This jaw of an air gripper slides 4 mm outward along x and carries the customer's fingertip. Sizes are for the closed right jaw: x from the gripper's centre, y from the housing face (fingers toward −y), z from mid-plane. The left jaw is the same part turned over.

- Guide: channel 9 high, floor at y −4.5, front at y −12.
- Rollers: two rows of 2 mm crossed rollers at y −10, z ±4.25. Each cage is 13.3 long and moves 2 mm relative to the jaw.
- M2.5 screws with heads 8 across and 1.5 thick shut in the cages at both ends, on y −10. The inner head must stay beyond x 0.
- Lever: round tip 3.97, centred at x 13.75, y −6.8, its end at y −7.7, dipping to −7.83 as it swings.
- Wedge nose: reaches y −6.4 out to x 9.2, its corners rounded to a 2 mm radius. Round the inner screw heads, which reach y −6, it is set back to y −5.6.
- Finger: 5 x 8, inner face x 3.75, end y −29.8; M3 along x at y −25.8 and −18.8.
- Load: 255 N along x at y −27.
- 2,000 a year.

The raceways and the lever's notch must be hard, while the finger must take threads. I mill 16MnCr5 from flat bar, then case harden and grind only the raceways and notch.

- **Block:** 15.5 long, from x 2 to 17.5. The cage needs 13.3 plus 2 of travel, so 0.2 is spare. The inner screw head ends at x 0.5.
- **Height:** 8, which clears the channel by 0.5 on each side.
- **Notch:** 4.0 wide, for 0.03 of play on the tip. Its floor at y −8 clears the swinging tip by 0.17.
- **Back:** set in to y −6.8 near the centre, 0.4 clear of the wedge nose.
- **Finger:** 255 N acting 13 mm from the root gives 3,315 / 33.3 = 100 MPa. The section through the inner M3 hole sees about the same. Roots have a 1.5 radius.

Both M3 holes go right through and are countersunk on both sides, so a fingertip can be screwed on from either face.

CAD program (build123d, mm):

```python
"""Jaw. The right jaw; turned over, it is the left one."""

import math
from collections import namedtuple
from build123d import *

Thread = namedtuple("Thread", "d pitch depth drilled mouth")  # a tapped hole: thread depth, drill depth, countersink
SIDES = (1, -1)
EDGE = 0.3  # chamfer on outer edges and lead-ins
BREAK = 0.2  # chamfer on small pieces
POINT = 140  # angle of the drills' points
CHANNEL_H = 9
SCREW = Thread(2.5, 0.45, 4.8, 5.6, 2.8)
JAW_IN, JAW_OUT, JAW_FRONT, JAW_BACK, JAW_H = 2, 17.5, -14, -4.7, 8
FINGER_IN, FINGER_W, FINGER_TIP, FINGER_ROOT = 3.75, 5, -29.8, 1.5
FINGER_HOLES = [FINGER_TIP + 4 + 7 * k for k in range(2)]
FINGER = Thread(3, 0.5, FINGER_W, FINGER_W, 3.6)  # M3 for the user's fingertips
NOTCH_W, NOTCH_FLOOR, NOTCH_R = 4, -8, 0.5  # takes the lever's tip
STEP_X, STEP_Y = 8.6, -6.8  # the back is set in here to clear the wedge's nose
RACE_Y = -10
ROLLER_D = 2
RELIEF_W, RELIEF_DEPTH = 0.4, 0.1  # run-out for the wheel at the root of each vee
JAW_ENTRY = 2.8
PIVOT_X = 13.75
RACE_Z = (JAW_H + CHANNEL_H) / 4
VEE = ROLLER_D / math.sqrt(2)  # from the rollers' centres to the root of each vee
JAW_PLAN = [
    (FINGER_IN, FINGER_TIP + EDGE, 0), (FINGER_IN + EDGE, FINGER_TIP, 0),
    (FINGER_IN + FINGER_W - EDGE, FINGER_TIP, 0), (FINGER_IN + FINGER_W, FINGER_TIP + EDGE, 0),
    (FINGER_IN + FINGER_W, JAW_FRONT, FINGER_ROOT), (JAW_OUT - EDGE, JAW_FRONT, 0), (JAW_OUT, JAW_FRONT + EDGE, 0),
    (JAW_OUT, JAW_BACK, 0), (STEP_X + JAW_BACK - STEP_Y, JAW_BACK, 0), (STEP_X, STEP_Y, FINGER_ROOT),
    (JAW_IN, STEP_Y, 0), (JAW_IN, JAW_FRONT, 0), (FINGER_IN, JAW_FRONT, FINGER_ROOT),
]


def outline(corners, plane=Plane.XY):
    """A sketch through corners (x, y) or (x, y, radius)."""
    with BuildSketch(plane) as sketch:
        with BuildLine():
            ring = [Vector(*c[:2]) for c in corners]
            ends = []
            for k, corner in enumerate(corners):
                radius = corner[2] if len(corner) > 2 else 0
                back, on = (ring[k - 1] - ring[k]).normalized(), (ring[(k + 1) % len(ring)] - ring[k]).normalized()
                cut = radius / math.tan(math.radians(back.get_angle(on)) / 2) if radius else 0
                ends.append((ring[k] + back * cut, ring[k] + on * cut))
                if radius:
                    TangentArc(*ends[k], tangent=-back)
            for (_, start), (end, _) in zip(ends, ends[1:] + ends[:1]):
                if (end - start).length > 1e-6:
                    Line(start, end)
        make_face()
    return sketch.sketch


def point_length(d):
    return d / 2 / math.tan(math.radians(POINT / 2))


def hole_form(steps, mouth=0, flat=False):
    """The room of a hole that goes down from z = 0 in steps (diameter, depth), with a countersink and a drill's point."""
    first, (last, deepest) = steps[0][0], steps[-1]
    wall, top = ([(mouth / 2, 0)], (mouth - first) / 2) if mouth else ([], 0)
    for d, depth in steps:
        wall += [(d / 2, -top), (d / 2, -depth)]
        top = depth
    with BuildPart() as form:
        revolve(outline([(0, 0), *wall, (0, -deepest - (0 if flat else point_length(last)))], Plane.XZ), Axis.Z)
    return form.part


def tapped(thread, flat=False):
    return hole_form([(thread.d, thread.depth), (thread.d - thread.pitch, thread.drilled)], thread.mouth, flat)


def facing(at, normal):
    return Plane(at, z_dir=normal).location


def vee(way, root):
    """Section (y, z) of a roller groove whose root is at that height and points up (1) or down (-1)."""
    half = [(RELIEF_W / 2, RELIEF_DEPTH), (RELIEF_W / 2, -RELIEF_W / 2), (VEE, -VEE)]
    return [(RACE_Y + y, root + way * z) for y, z in half + [(-y, z) for y, z in reversed(half)]]


def slot_section(mouth, floor, width, lead, radius=0):
    """Section (y, across) of a slot with a chamfered mouth."""
    wall = [(mouth, width / 2 + lead, 0), (mouth + math.copysign(lead, floor - mouth), width / 2, 0), (floor, width / 2, radius)]
    return wall + [(y, -across, r) for y, across, r in reversed(wall)]


def entry(mouth):
    """A countersink on the axis of a row of rollers."""
    with BuildPart() as cone:
        Cone(0, mouth / 2, mouth / 2, align=(Align.CENTER, Align.CENTER, Align.MAX))
    return cone.part


with BuildPart() as jaw:
    extrude(outline(JAW_PLAN), JAW_H / 2, both=True)
    flats = jaw.faces().sort_by(Axis.Z)
    chamfer(flats[0].edges() + flats[-1].edges(), BREAK)
    for side in SIDES:
        extrude(outline(vee(-side, side * (RACE_Z - VEE)), Plane.YZ), JAW_OUT, both=True, mode=Mode.SUBTRACT)
    with Locations(*[facing((JAW_OUT, RACE_Y, side * RACE_Z), (1, 0, 0)) for side in SIDES]):
        add(entry(JAW_ENTRY), mode=Mode.SUBTRACT)

    # Notch for the lever's tip
    notch = [(PIVOT_X + across, y, r) for y, across, r in slot_section(JAW_BACK, NOTCH_FLOOR, NOTCH_W, EDGE, NOTCH_R)]
    extrude(outline(notch), JAW_H, both=True, mode=Mode.SUBTRACT)

    # Threads for the stoppers and the fingertips
    with Locations(facing((JAW_OUT, RACE_Y, 0), (1, 0, 0)), facing((JAW_IN, RACE_Y, 0), (-1, 0, 0))):
        add(tapped(SCREW), mode=Mode.SUBTRACT)
    with Locations(*[facing((FINGER_IN + FINGER_W * (side > 0), y, 0), (side, 0, 0)) for y in FINGER_HOLES for side in SIDES]):
        add(hole_form([(FINGER.d, FINGER_W)], FINGER.mouth, flat=True), mode=Mode.SUBTRACT)

result = jaw.part
```
